- Job: hold two stator blade rows apart in a turbomolecular pump, centre the lower row, and help to contain a burst rotor.
- Datum: top face of the lower row, on the pump's axis; up is positive.
- Lower row: two loose half rings, rim 196.7 mm across, from -9 to 0.
- Under it: an aluminium ring with a spigot 196.92 mm across, from -12 to -9, above a 201.6 mm body.
- Upper row: the same rim diameter, underside at +14. The aluminium ring above has a 197 mm bore that reaches down to +11.5.
- Between the rows: rotor blades with tips 190 mm across, from +1 to +13, at 36,000 rpm.
- Outside: a steel casing, bore 202 mm and wall 4 mm, lowered over the finished stack.
- Loads: 620 N of axial clamping. At worst the rotor bursts with an estimated 73 kJ.
- Surroundings: high vacuum, sometimes corrosive gas, bakes about 100 K above room temperature.
- 400 a year.

Two loose half rings need something round them, so this spacer carries a skirt as well as a spacing face. The skirt hangs 11.5 mm: past the 9 mm rims, then 2.5 mm over the spigot below. Its 197 mm bore leaves 0.15 mm round the rims and 0.04 mm round the spigot, so each ring centres on the one beneath.

The spigot is 3 mm high, and the 0.5 mm left under the skirt makes the clamping force pass through the stator rims.

I turn it from 6061-T6 tube. A 304 ring would grow less than the aluminium spigot: 197 × 6.6e-6 × 100 = 0.13 mm, more than the 0.08 mm of play on diameter.

The bore of 192 mm clears the blade tips by 1 mm. The outside, 201.6 mm, lets the casing slide over and leaves a 4.8 mm wall as burst barrier. At the top a 3 mm spigot enters the next ring, so the joint has no straight slit to the casing. Containment still needs a burst test.

The model, in build123d:

```python
"""Sixth spacer."""

from build123d import *

EDGE = 0.3  # broken corners of turned pieces
FIT = 0.04
HEIGHT = 320
INLET_T = 16
THROAT_D = 192
INLET_Z = HEIGHT - INLET_T
SHOULDER_Z = INLET_Z + 3
WAVE_BORE = 195.4
WAVE_ROOM = 2
STACK_PLAY = 0.5
BLADE_GAP = 1
FIRST_ROW_Z = 180
ROTOR_ROWS = [  # height, root radius, blades, angle, thickness
    (5, 76, 36, 20, 1), (5, 68, 36, 20, 1), (5, 68, 36, 20, 1), (5, 68, 36, 20, 1),
    (7, 66, 30, 28, 1.2), (10, 60, 22, 30, 1.2), (12, 52, 16, 35, 1.2), (18, 42, 12, 38, 1.6)]
PRESSED_ROW = (4, 64, 34, 20, 0.61)  # height, radius of the rotor's hub, blades, their angle, thickness
LOW_ROW, MIDDLE_ROW, HIGH_ROW = (7, 58, 30, 4), (9, 50, 22, 6), (11, 39, 20, 7)  # height, hub, blades, degrees between them
STATOR_ROWS = [PRESSED_ROW] * 4 + [LOW_ROW, MIDDLE_ROW, HIGH_ROW]
SPACER_D, STEP_D, STEP_H, STEP_LAP = 201.6, 197, 3, 2.5
ROW_Z = [FIRST_ROW_Z + sum(r[0] + s[0] + 2 * BLADE_GAP for r, s in zip(ROTOR_ROWS[:i], STATOR_ROWS)) for i in range(len(ROTOR_ROWS))]
STATOR_Z = [z + row[0] + BLADE_GAP for z, row in zip(ROW_Z, ROTOR_ROWS[:-1])]
SPACER_Z = [z + (row[4] if row is PRESSED_ROW else row[0]) for z, row in zip(STATOR_Z, STATOR_ROWS)]


def section(points, origin=0, edge=EDGE, seam=None):
    """Half section (radius, height) of a turned piece, anticlockwise, with its outer corners broken, except at the height of a seam."""
    out = []
    for a, b, c in zip(points[-1:] + points, points, points[1:] + points[:1]):
        back, on = Vector(a) - Vector(b), Vector(c) - Vector(b)
        outer = b[0] > 0 and b[1] != seam and on.cross(back).Z > 0 and abs(on.dot(back)) < 1e-6 and min(on.length, back.length) > 3 * edge
        out += [Vector(b) + way.normalized() * edge for way in (back, on)] if outer and edge else [Vector(b)]
    return [(round(p.X, 4), round(p.Y - origin, 4)) for p in out]


def spacer_section(i):
    """It stands on stator i; its skirt centres that stator's halves and nests on the step below. The topmost step seats the wave spring."""
    height = (STATOR_Z + [SHOULDER_Z - STACK_PLAY])[i + 1] - SPACER_Z[i]
    skirt = STATOR_Z[i] - STEP_LAP - SPACER_Z[i]
    r, step = (STEP_D / 2 - FIT, STEP_H) if i + 1 < len(STATOR_Z) else (WAVE_BORE / 2 - 0.2, WAVE_ROOM - STACK_PLAY)
    return section([
        (STEP_D / 2, skirt), (SPACER_D / 2, skirt), (SPACER_D / 2, height - step), (r, height - step),
        (r, height), (THROAT_D / 2, height), (THROAT_D / 2, 0), (STEP_D / 2, 0)])


points = spacer_section(5)

with BuildPart() as piece:
    with BuildSketch(Plane.XZ):
        Polygon(*points, align=None)
    revolve()

result = piece.part
```
